A servo motor hangs its shaft down into a robot turret's grease-filled gear chamber. Design the gear on that shaft, which turns the arm's first axis.

The wheel it drives has 74 spur teeth of module 2 at 20°, 96 mm from the motor's axis. Measured down from the motor's mounting face, the wheel's teeth lie between 35 and 53, and a reducer case starts at 56. The shaft is 22 mm, 55 long, with a 6 mm key that stands 2.8 proud.

Gear and motor go in together, through a 54 mm bore. Nobody can reach the gear afterwards, so it must not creep along the shaft. Torque peaks at 24 N m, reversing constantly, at up to 3,500 rpm. 120 a year.

The centre distance settles the teeth: 96 less the wheel's 74 leaves a pitch radius of 22, so 22 teeth. The tip circle is 48, which passes the 54 mm bore with 3 all round. From the keyway's corner 5.4 mm remain to the tooth root, enough for a keyed bore.

The teeth are 22 wide, 2 more than the wheel's at each end, so small errors in height cost no contact. At 24 N m they carry 24 / 0.022 = 1,090 N. Because the load reverses all day, I want hard flanks on a tough core: 16MnCr5, hobbed and case hardened. The teeth are thinned by 0.1 for backlash.

Above the teeth is a hub, 38 across and 18 long. An M6 set screw in it bears on the key and stops creep; it is tightened on the bench, with thread locker, because the reversing load would work a dry screw loose. The keyway is broached, and the bore is ground after hardening.

The model, in CadQuery:

```python
"""J1 pinion. z = 0 is its lower end, flush with the shaft's end, 55 below the motor's mounting face; z points up to the motor."""

import math
import cadquery as cq

KEY_W, KEY_OUT = 6, 2.8  # parallel key 6 x 6, DIN 6885
SHAFT = 22
J1_MODULE = 2
J1_PINION_TEETH = 22
J1_PINION_W, J1_PINION_HUB, J1_BACKLASH, J1_PINION_PLAY = 22, (38, 18), 0.1, 0.02
J1_PINION_TAP = (6, 5.3)


def polar(radius, angle):
    return radius * math.cos(math.radians(angle)), radius * math.sin(math.radians(angle))


def involute(module, teeth, backlash):
    """A spur gear's outline at 20 degrees of pressure angle."""
    pitch = module * teeth / 2
    base, root, tip = pitch * math.cos(math.radians(20)), pitch - 1.25 * module, pitch + module
    unwound = lambda r: math.tan(math.acos(min(base / r, 1))) - math.acos(min(base / r, 1))
    half = lambda r: math.degrees((math.pi * module / 2 - backlash) / (2 * pitch) + unwound(pitch) - unwound(r))
    low = max(base, root)
    radii = [low + (tip - low) * f for f in (0, 0.15, 0.4, 0.7, 1)]
    outline = cq.Workplane("XY").moveTo(*polar(root, -half(low)))
    for k in range(teeth):
        a = 360 * k / teeth
        if low > root:
            outline = outline.lineTo(*polar(low, a - half(low)))
        outline = outline.spline([polar(r, a - half(r)) for r in radii[1:]], includeCurrent=True)
        outline = outline.threePointArc(polar(tip, a), polar(tip, a + half(tip)))
        outline = outline.spline([polar(r, a + half(r)) for r in radii[-2::-1]], includeCurrent=True)
        if low > root:
            outline = outline.lineTo(*polar(root, a + half(low)))
        outline = outline.threePointArc(polar(root, a + 180 / teeth), polar(root, a + 360 / teeth - half(low)))
    return outline.close()


def keyed(d, length, play=0):
    """A shaft with its parallel key toward x."""
    reach = d / 2 + KEY_OUT + play
    key = cq.Workplane("XY").box(reach, KEY_W + play, length, centered=(False, True, False))
    return cq.Workplane("XY").circle((d + play) / 2).extrude(length).union(key)


hub_d, hub_l = J1_PINION_HUB
tap_d, tap_depth = J1_PINION_TAP

hub = cq.Workplane("XY", origin=(0, 0, J1_PINION_W)).circle(hub_d / 2).extrude(hub_l)
tap = (
    cq.Workplane("YZ", origin=(hub_d / 2, 0, J1_PINION_W + hub_l / 2))
    .circle(tap_d / 2)
    .extrude(-tap_depth)
)

result = (
    involute(J1_MODULE, J1_PINION_TEETH, J1_BACKLASH)
    .extrude(J1_PINION_W)
    .union(hub)
    .cut(keyed(SHAFT, J1_PINION_W + hub_l, J1_PINION_PLAY))
    .cut(tap)
)
```
